This beam carries a lift's guide rail and a sprung wheel arm on the right of a warehouse robot. Positions: x ahead of the wheel axle, y out from the middle, z above the floor. It stands on the base at z 39, over M6 screws at x 48, 118 and 188 and 6 mm dowels at x 70 and 172, all at y 144.5. A guide rail 15 wide lies on it at z 118, y 147, with M4 screws at x 73.5, 133.5 and 193.5. The wheel arm's 12 mm pin enters at x 155, z 56 from the face at y 154.5, with up to 1.4 kN. A bulkhead meets its end at x 200 with M8 screws at z 70 and 100; lift thrust pulls it forward, 4 kN at z 162. Inboard, M3 screws hold two sensors (x 52, 60, 160, 168; z 104), 6 thick, sensing faces at y 128.5, and a cable anchor (x 156, z 84). A gearbox swings to x 33. We need 1,000 a year.

The outer face is given at y 154.5, and the sensors' backs come to y 134.5, so a 20 mm plate fills the space and leaves room for M8 threads in its end. I laser-cut it from S235 and mill only the foot, the rail's seat and the front end. It starts at x 36, clear of the gearbox.

The rail sits in a step 3 mm deep and bears sideways on the 5 mm shoulder left inboard, which lines it up without a gauge. The M8 threads are 18 mm deep, since they hold the bulkhead against the lift.

One dowel, at x 172 near the wheel arm's pin, has a round hole. The other has a slot 8 mm long that points at it, so the dowels' spacing can stray without forcing the beam. The pin's hole is reamed. An 88 x 30 slot through the web takes out 2,447 mm² × 20 mm, about 0.38 kg, between the loaded points.

The model, in build123d:

```python
"""Right guide beam. Here x is the brief's x, y is its height z above the floor, and z runs outward from the inboard face, at the brief's y 134.5."""

import math
from build123d import *

def sin(degrees):
    return math.sin(math.radians(degrees))


def cos(degrees):
    return math.cos(math.radians(degrees))


SIDES = (-1, 1)
FRONT = (1, 0, 0)
UP = (0, 0, 1)
DOWN = (0, 0, -1)
BELOW = (Align.CENTER, Align.CENTER, Align.MAX)
PITCH = {3: 0.5, 4: 0.7, 5: 0.8, 6: 1, 8: 1.25, 10: 1}  # ISO 261: coarse, and M10 fine
LEAD_IN = 0.5
BASE_Z, BASE_T = 25, 15
DECK = BASE_Z + BASE_T
LAND_DEPTH = 1
LAND_Z = DECK - LAND_DEPTH
PLATE_T = 15
DOWEL_D = 6
DOWEL_DEPTH = 11
DOWEL_SLOT_L = 8
TIE_DEPTH = 18
GUIDE_Y, GUIDE_Z, GUIDE_W, GUIDE_END, GUIDE_PITCH, GUIDE_THREAD = 147, 118, 15, 225, 60, 8
BEAM_X, BEAM_T, BEAM_SHOULDER = (36, 200), 20, 3  # the guide rail bears on the shoulder
BEAM_OUTER = GUIDE_Y + GUIDE_W / 2
BEAM_MID = BEAM_OUTER - BEAM_T / 2
BEAM_SCREWS_X, BEAM_DOWELS_X, BEAM_WINDOW_AT, BEAM_WINDOW = (48, 118, 188), (70, 172), (94, 79), (88, 30)
BULKHEAD_TIES_Z = (70, 100)
MIDDLE_X = -54
GUIDE_L, GUIDE_HOLES_X = GUIDE_END - MIDDLE_X, [MIDDLE_X + PLATE_T / 2 + k * GUIDE_PITCH for k in range(5)]
GUIDE_SCREWS_X = GUIDE_HOLES_X[:1] + GUIDE_HOLES_X[2:]  # a guide rail bridges its wheel's gearbox, where one hole stays empty
ROCKER_PIVOT_X = 155
ROCKER_PIVOT_Z = 56
RAISED_X, LOWERED_X = 53, 193
STUD_D = 12
LIMIT_HOLES = (9, 17)
FLAG_X = -13
LIMIT_X, LIMIT_Z = (RAISED_X + FLAG_X + 3, LOWERED_X + FLAG_X - 3), 104  # each is covered for the last 8 of the travel only
ANCHOR_SCREW = 9
ANCHORS_AT = {
    "Right guide beam": {"limits": (147, 84, 0)},
    "Battery tray": {"supply 1": (20, -70, 180), "supply 2": (-70, -70, 0), "signal 1": (14, 70, 180), "signal 2": (-80, 70, 0), "signal 3": (-194, 70, 0)},
    "Board tray": {"panel": (240, -6, 180), "laser tie": (240, 6, 180), "sensors": (190, -63, 90)},
    "under Battery tray": {"left supply": (-120, -11, 270), "right control": (-138, -11, 270), "lift supply": (41, 0, 90), "middle": (54, -5, 90)},
}


def at(x, y, z, out=UP, along=None):
    """A place whose z points along out."""
    return Plane((x, y, z), x_dir=along or ((0, 1, 0) if out[0] else FRONT), z_dir=out).location


def holes(places, d, depth, lead_in=0):
    with Locations(*places):
        Cylinder(d / 2, depth, align=BELOW, mode=Mode.SUBTRACT)
        if lead_in:
            Cone(d / 2, d / 2 + lead_in, lead_in, align=BELOW, mode=Mode.SUBTRACT)


def blind_threads(places, d, depth):
    holes(places, d, depth)
    holes(places, d - PITCH[d], depth + 3 * PITCH[d])


def dowel_holes(places, depth):
    holes(places, DOWEL_D, depth)
    holes(places, DOWEL_D - 0.2, depth + 2)


def seats(points, d, thickness):
    """Reamed holes through a plate, with a lead-in at both faces."""
    holes([at(x, y, thickness) for x, y in points], d, thickness, LEAD_IN)
    holes([at(x, y, 0, DOWN) for x, y in points], d, thickness, LEAD_IN)


def outline(points):
    """A polygon of (x, y) or (x, y, corner radius)."""
    if sum(a[0] * b[1] - a[1] * b[0] for a, b in zip(points, points[1:] + points[:1])) < 0:
        points = points[::-1]
    with BuildSketch() as shape:
        Polygon(*[p[:2] for p in points], align=None)
        for x, y, radius in (p for p in points if len(p) == 3):
            fillet(shape.vertices().sort_by_distance((x, y, 0))[0], radius)
    return shape.sketch


ANCHOR_FEET = {on: [(x + ANCHOR_SCREW * cos(way), y + ANCHOR_SCREW * sin(way)) for x, y, way in anchors.values()] for on, anchors in ANCHORS_AT.items()}


def dowel_slot():
    with BuildSketch() as slot:
        SlotOverall(DOWEL_SLOT_L, DOWEL_D)
    return slot.sketch


def foot_holes(screws, dowels, thickness):
    """The first dowel, next to the pivot, places the piece by a round hole. The second only turns it, in a slot that points at the first."""
    blind_threads([at(x, LAND_Z, thickness / 2, (0, -1, 0)) for x in screws], 6, 14)
    if dowels:
        hole, slot = [at(x, LAND_Z, thickness / 2, (0, -1, 0)) for x in dowels]
        dowel_holes([hole], DOWEL_DEPTH)
        extrude(slot * dowel_slot(), amount=DOWEL_DEPTH, dir=(0, 1, 0), mode=Mode.SUBTRACT)


side = -1

seat = BEAM_T / 2 - side * (GUIDE_Y - BEAM_MID)
with BuildPart() as beam:
    with BuildSketch():
        add(outline([(BEAM_X[0], LAND_Z), (BEAM_X[1], LAND_Z), (BEAM_X[1], GUIDE_Z + BEAM_SHOULDER), (BEAM_X[0], GUIDE_Z + BEAM_SHOULDER)]))
        with Locations(BEAM_WINDOW_AT):
            SlotOverall(*BEAM_WINDOW, mode=Mode.SUBTRACT)
    extrude(amount=BEAM_T)
    with Locations((sum(BEAM_X) / 2, GUIDE_Z + BEAM_SHOULDER, seat)):
        Box(GUIDE_L, 2 * BEAM_SHOULDER, GUIDE_W, mode=Mode.SUBTRACT)
    seats([(ROCKER_PIVOT_X, ROCKER_PIVOT_Z)], STUD_D, BEAM_T)
    blind_threads([at(BEAM_X[1], z, BEAM_T / 2, FRONT) for z in BULKHEAD_TIES_Z], 8, TIE_DEPTH)
    foot_holes(BEAM_SCREWS_X, BEAM_DOWELS_X[::-1], BEAM_T)
    blind_threads([at(x, GUIDE_Z, seat, (0, 1, 0)) for x in GUIDE_SCREWS_X[1:]], 4, GUIDE_THREAD)
    if side < 0:
        blind_threads([at(x - way * u, LIMIT_Z, 0, DOWN) for x, way in zip(LIMIT_X, SIDES) for u in LIMIT_HOLES], 3, 7)
        blind_threads([at(x, z, 0, DOWN) for x, z in ANCHOR_FEET["Right guide beam"]], 3, 7)

result = beam.part
```
